Closes the far end of a narrow screw module and holds the screw's tail bearing. Origin: centre of the profile's base edge, y up, z outward from the profile's end.

- Profile: two M5 threads at x ±14, y 11. Two 3 mm dowels at x ±17, y 3.5 stand out 3 mm. They should guide the plate but let the screw centre it within 0.2 mm.
- Bearing: 22 mm outside, 6 mm wide, axis at y 47. It starts 1.5 mm inside the profile's end, with a 0.5 mm shim behind it. Only its outer ring may be touched, outside 19.5 mm.
- Surroundings: a flat surface lies at y 0, and loads pass overhead at y 63.

The shim is picked so that the end plates press the bearings with about 400 N, by a few hundredths of a millimetre of give. A stall adds up to 1 kN outward; at the end of travel a stop, y 59 to 63, presses with 1 kN instead. Make 900 a year.

The plate is both bearing housing and spring. In 6061-T6, 42 mm wide and 8 mm thick, it bends from the screws at y 11 to the axis at y 47: 400 × 36³ / (3 × 69,000 × 1,792) = 0.05 mm. That give lets a shim set the preload.

At a stall the load reaches 1,400 N at most. Beside the counterbores, where 23 mm of full thickness remains, this makes 1,400 × 36 / 245 = 206 MPa, against a yield of about 275. The stop, 49.5 mm above the screws, gives 202.

The bearing seat is 5 mm deep, for 4.5 mm of bearing and the shim, and its 19.5 mm through hole leaves a shoulder for the outer ring alone. Dowel holes are 3.4 mm, which gives the play for centring.

The outline runs from y 0.3 to y 62, so it stays clear of the surface below even when shifted, and 1 mm under passing loads. It is milled from plate in two set-ups, with bearing seat and dowel holes cut in one.

The part in CadQuery (millimetres):

```python
"""Narrow tail plate."""

import cadquery as cq

CLEARANCE = {2.5: 2.7, 3: 3.4, 4: 4.5, 5: 5.5}
COUNTERBORE = {2.5: (5, 2.7), 3: (6, 3.2), 4: (7.5, 4.3), 5: (9.5, 5.5)}  # diameter, depth
LEAD_IN = 0.5
DOWEL_D = 3
DOWEL_OUT = 3
DOWEL_ROOM = 1
CENTRING_PLAY = 0.4  # the plate shifts within it until it is centred on the screw
DOWEL_WAY_D = DOWEL_D + CENTRING_PLAY
NARROW_AXIS = 47
NARROW_PORTS = [(-14, 11), (14, 11)]
NARROW_DOWELS = [(-17, 3.5), (17, 3.5)]
TAIL_PROUD = 1.5
FIXED_BEARING = (10, 22, 6, 13.8)  # 7900 2RS, 25 degrees
SHIM_T = 0.5
SHIM_FLOOR = FIXED_BEARING[2] - TAIL_PROUD + SHIM_T
FIXED_SEAT_D = FIXED_BEARING[1]
NARROW_PLATE_T = 8
NARROW_TAIL_W, TAIL_ABOVE_AXIS = 42, 15  # the plate ends 1 below the loads that pass overhead
NARROW_TAIL_H = NARROW_AXIS + TAIL_ABOVE_AXIS
TAIL_PLATE_R = 0.5
NARROW_TAIL_FOOT = 0.3  # the plate ends short of the profile's base, so that it clears the surface below once centred
SHOULDER_D = 19.5

BACK = cq.Workplane("XY")
FRONT = cq.Workplane("XY", origin=(0, 0, NARROW_PLATE_T))

plate = (
    cq.Workplane("XY", origin=(0, NARROW_TAIL_FOOT, 0))
    .box(NARROW_TAIL_W, NARROW_TAIL_H - NARROW_TAIL_FOOT, NARROW_PLATE_T, centered=(True, False, False))
    .edges("|Z")
    .fillet(TAIL_PLATE_R)
)

# 7900 seat and shoulder, each with a lead-in
plate = (
    plate.copyWorkplane(BACK)
    .moveTo(0, NARROW_AXIS)
    .circle(FIXED_SEAT_D / 2)
    .cutBlind(SHIM_FLOOR)
    .copyWorkplane(FRONT)
    .moveTo(0, NARROW_AXIS)
    .circle(SHOULDER_D / 2)
    .cutBlind(-NARROW_PLATE_T)
    .faces("<Z or >Z")
    .edges("%CIRCLE")
    .filter(lambda e: e.radius() > SHOULDER_D / 4)
    .chamfer(LEAD_IN)
)

result = (
    plate.copyWorkplane(FRONT)
    .pushPoints(NARROW_PORTS)
    .cboreHole(CLEARANCE[5], *COUNTERBORE[5])
    .copyWorkplane(BACK)
    .pushPoints(NARROW_DOWELS)
    .circle(DOWEL_WAY_D / 2)
    .cutBlind(DOWEL_OUT + DOWEL_ROOM)
)
```
